- Job: a non-return flap under the floor of a pool robot. Suction inside the hull must hold it shut, and water must push it open when the robot is lifted out.
- Datum: the centre of the drain, on the floor's flat underside.
- Drain: two openings side by side, each 20 mm along x and 14 mm along y, with a 4 mm bar between them (y ±2 to ±16).
- Fixing points: two plastic pegs, 3 mm across and 6 mm long, at x = -17, y = ±10. Their ends can be spread with a hot tool.
- Room: the pool floor is 12 mm below.
- Load: 0.02 bar of suction.
- Chlorinated water, and dry storage in the sun between uses.
- 80,000 a year.

A flap that bends needs no hinge to clog with sand. Silicone stays soft in chlorine and sun, and a flat shape can be cut from 1.5 mm sheet on a steel-rule die.

The flap is 38 x 40 mm with 3 mm corners. It covers the openings by 4 mm at the sides and 5.5 mm at the free end, enough to seal if it lies slightly off.

Suction presses it over a span of only 14 mm, thanks to the bar. With a modulus of 2.5 MPa it sags about 1 mm there, so it can't be drawn through.

Two 3.2 mm holes, 20 mm apart, go over the pegs. They lie 5.5 mm from the edge, which leaves a free strip between the pegs and the openings where the flap bends.

The model, in CadQuery:

```python
"""Drain flap. The origin is the middle of its lower face, which lies at x = -3.5 from the drain's centre and 1.5 mm below the floor's underside."""

import cadquery as cq

DRAIN_X = 85
DRAIN_PEG_X = 68
DRAIN_PEG_APART = 20
FLAP_T = 1.5
PEG_D = 3
DRAIN_FLAP = (38, 40, [(DRAIN_PEG_X - DRAIN_X + 3.5, t * DRAIN_PEG_APART / 2) for t in (-1, 1)])  # sides, and the holes from its middle
FLAP_R, FLAP_HOLE = 3, PEG_D + 0.2


def flap(wide, long, holes):
    sheet = cq.Workplane("XY").rect(wide, long).extrude(FLAP_T).edges("|Z").fillet(FLAP_R)
    pegs = cq.Workplane("XY").pushPoints(holes).circle(FLAP_HOLE / 2).extrude(FLAP_T)
    return sheet.cut(pegs)


result = flap(*DRAIN_FLAP)
```
